The front end of a servo motor: it holds the locating bearing and shaft seal, and bolts the motor to its machine. Stations run backward from the mounting face.

- Machine: pilot 80 mm, 3 high, in front of the face; four M6 screws on a 100 circle at 45°; pocket 92 square, corner radius 7.
- Seal 15x26x7, from -2.5 to 4.5.
- Bearing 15x35x11 from 6, bonded, with a DIN 472 ring behind it.
- Shaft: a DIN 471 ring 15x1 turns with it from 5 to 6, its lugs sweeping 21.5 mm; it goes in from the front, before the seal.
- Housing: face at 8, bore 76, O-ring 73x1.5.
- Radius 43.2: four M4 socket screws from 31.5°, heads 7 across and 4 high, seated at 4.5; one pressed 3 mm dowel at 238.5°.
- Coil ends begin at 24.
- Loads: 297 N radial and 89 N axial at the bearing, 5.4 N m.
- IP65, about 90 °C.
- 3,000 a year.

The bearing's load must reach the flange through a stiff but light piece, and 3,000 a year justify a die. I cast it in A380, then turn the pilot, spigot and seats and drill the holes.

The flange is 89 mm square, 1.5 mm clear of the pocket on each side. A 41 mm boss surrounds the bearing and ends at station 21, 3 mm before the coils. Eight ribs, 2.5 mm thick at their tops, tie it to the spigot. The pockets between them leave a 3.5 mm floor, so the casting stays thin there.

The spigot has 0.02 mm of play in the housing. Its groove leaves 1.2 mm for the 1.5 mm cord, a 20% squeeze. Counterbores sink the screw heads 0.5 mm below the mounting face, with 3.5 mm of flange under them. They nick the pilot's rim slightly. A 1.5 mm shoulder separates seal and bearing.

The part in build123d (millimetres):

```python
"""Front cap."""

from math import cos, radians, sin, tan
from build123d import *

FIT = 0.02  # play of what slides into a bore
LEAD = 0.5  # lead-in chamfer
EDGE = 0.3  # broken edge
M4_HOLE = 4.5
PILOT_D, PILOT_H = 80, 3
BOLT_CIRCLE = 100
FLANGE, FLANGE_T, FLANGE_R, BOLT_HOLE = 89, 8, 6, 7
HOUSING_FRONT = FLANGE_T
TIE_R, TIE_ANGLE, TIE_SINK_D = 43.2, 31.5, 8
TIE_HOLE = M4_HOLE
TIE_SINK = 4.5
DOWEL_D = 3
DOWEL_ANGLE = 238.5
SPIGOT_L = 5.5
SPIGOT_WALL = 2.8
GLAND_W = 2
GLAND_DEPTH = 1.2
GLAND_AT = 1.5
SEAL_D, SEAL_SUNK = 26, 0.5
SEAL_W = 7
FRONT_BEARING = (15, 35, 11)
FRONT_BEARING_Z = 6
FRONT_SEAT_D = FRONT_BEARING[1] + FIT  # the outer ring is bonded in, hard on its shoulder
SEAL_FLOOR = SEAL_SUNK - PILOT_H + SEAL_W
FRONT_BEARING_END = FRONT_BEARING_Z + FRONT_BEARING[2]
NECK_D, BOSS_D, BOSS_END = 24, 41, 21
BORE_RING_D = 37
BORE_RING_W = 1.6
DRAFT, CORE_DRAFT = 1.5, 2.5
RIBS, RIB_T, RIB_TOP, RIB_LEDGE = 8, 2.5, 11, 0.7
CAP_FLOOR, CAST_FILLET, POCKET_FILLET = 0.5, 1, 1.8
STATOR_D = 76
UP = (Align.CENTER, Align.CENTER, Align.MIN)


def polar(r, angle):
    return r * cos(radians(angle)), r * sin(radians(angle))


def circle_of(r, count, start=0):
    return [polar(r, start + k * 360 / count) for k in range(count)]


BOLTS = circle_of(BOLT_CIRCLE / 2, 4, 45)
TIES = circle_of(TIE_R, 4, TIE_ANGLE)
DOWEL = polar(TIE_R, DOWEL_ANGLE)


def half_section(points):
    """The (radius, z) outline of a round piece."""
    with BuildSketch(Plane.XZ) as sketch:
        Polygon(*points, align=None)
    return sketch.sketch


def facing_back(z):
    return Plane.XY.offset(z)


def on_front(z, places):
    """Locations on a face that looks toward the shaft end."""
    return [Location((x, y, z), (180, 0, 0)) for x, y in places]


def spigot(bore, face, way):
    """Outline of a spigot with its O-ring groove, from the joint face to its tip."""
    r, root = (bore - FIT) / 2, bore / 2 - GLAND_DEPTH
    steps = [(r, 0), (r, GLAND_AT), (root, GLAND_AT), (root, GLAND_AT + GLAND_W), (r, GLAND_AT + GLAND_W), (r, SPIGOT_L - LEAD), (r - LEAD, SPIGOT_L)]
    return [(radius, face + way * along) for radius, along in steps]


FRONT_SPIGOT = spigot(STATOR_D, HOUSING_FRONT, 1)
FRONT_SPIGOT_END = HOUSING_FRONT + SPIGOT_L
SEAL_SEAT = [(SEAL_D / 2 + EDGE, -PILOT_H), (SEAL_D / 2, EDGE - PILOT_H), (SEAL_D / 2, SEAL_FLOOR), (NECK_D / 2, SEAL_FLOOR)]
FRONT_SEAT = [(FRONT_SEAT_D / 2 + LEAD, BOSS_END), (FRONT_SEAT_D / 2, BOSS_END - LEAD), (FRONT_SEAT_D / 2, FRONT_BEARING_Z), (NECK_D / 2, FRONT_BEARING_Z)]
PILOT = [(PILOT_D / 2 - EDGE, -PILOT_H), (PILOT_D / 2, EDGE - PILOT_H), (PILOT_D / 2, 0)]


def front_cap_room():
    """What the die's core leaves open: pockets between the ribs that tie the bearing's boss to the spigot."""
    slope = tan(radians(CORE_DRAFT))
    outer = lambda z: STATOR_D / 2 - SPIGOT_WALL - slope * (FRONT_SPIGOT_END - z)
    inner = lambda z: BOSS_D / 2 + slope * (BOSS_END - z)
    top = BOSS_END + 2
    with BuildPart() as room:
        with BuildSketch(facing_back(RIB_TOP)) as pockets:
            Circle(outer(RIB_TOP) - RIB_LEDGE)
            Circle(inner(RIB_TOP) + RIB_LEDGE, mode=Mode.SUBTRACT)
            with PolarLocations(0, RIBS):
                Rectangle(STATOR_D, RIB_T, align=(Align.MIN, Align.CENTER), mode=Mode.SUBTRACT)
            fillet(pockets.vertices(), POCKET_FILLET)
        extrude(amount=CAP_FLOOR - RIB_TOP, taper=CORE_DRAFT)
        fillet(room.edges().group_by(Axis.Z)[0], CAST_FILLET)
        with BuildSketch(Plane.XZ) as ring:
            Polygon((inner(RIB_TOP), RIB_TOP), (outer(RIB_TOP), RIB_TOP), (outer(top), top), (inner(top), top), align=None)
            fillet(ring.vertices().group_by(Axis.Y)[0], LEAD)
        revolve(axis=Axis.Z)
    return room.part


def front_cap_outside(stock=0.0):
    """The flange with its draft; stock thickens it on both faces."""
    slope = tan(radians(DRAFT))
    with BuildPart() as outside:
        with BuildSketch(facing_back(-stock)):
            RectangleRounded(FLANGE + 2 * slope * stock, FLANGE + 2 * slope * stock, FLANGE_R + slope * stock)
        extrude(amount=FLANGE_T + 2 * stock, taper=DRAFT)
    return outside.part


with BuildPart() as cap:
    add(front_cap_outside())
    revolve(half_section([(0, -PILOT_H), *PILOT, (0, 0)]), Axis.Z)
    revolve(half_section([(0, HOUSING_FRONT), *FRONT_SPIGOT, (0, FRONT_SPIGOT_END)]), Axis.Z)
    Cylinder(BOSS_D / 2 + 1, BOSS_END, align=UP)
    add(front_cap_room(), mode=Mode.SUBTRACT)
    revolve(half_section([(0, -PILOT_H), *SEAL_SEAT, *FRONT_SEAT[::-1], (0, BOSS_END)]), Axis.Z, mode=Mode.SUBTRACT)
    with Locations((0, 0, FRONT_BEARING_END)):
        Cylinder(BORE_RING_D / 2, BORE_RING_W, align=UP, mode=Mode.SUBTRACT)
    with Locations(BOLTS):
        Hole(BOLT_HOLE / 2)
    with Locations(DOWEL):
        Hole(DOWEL_D / 2)
    with Locations(on_front(-PILOT_H, TIES)):
        CounterBoreHole(TIE_HOLE / 2, TIE_SINK_D / 2, PILOT_H + TIE_SINK)

result = cap.part
```
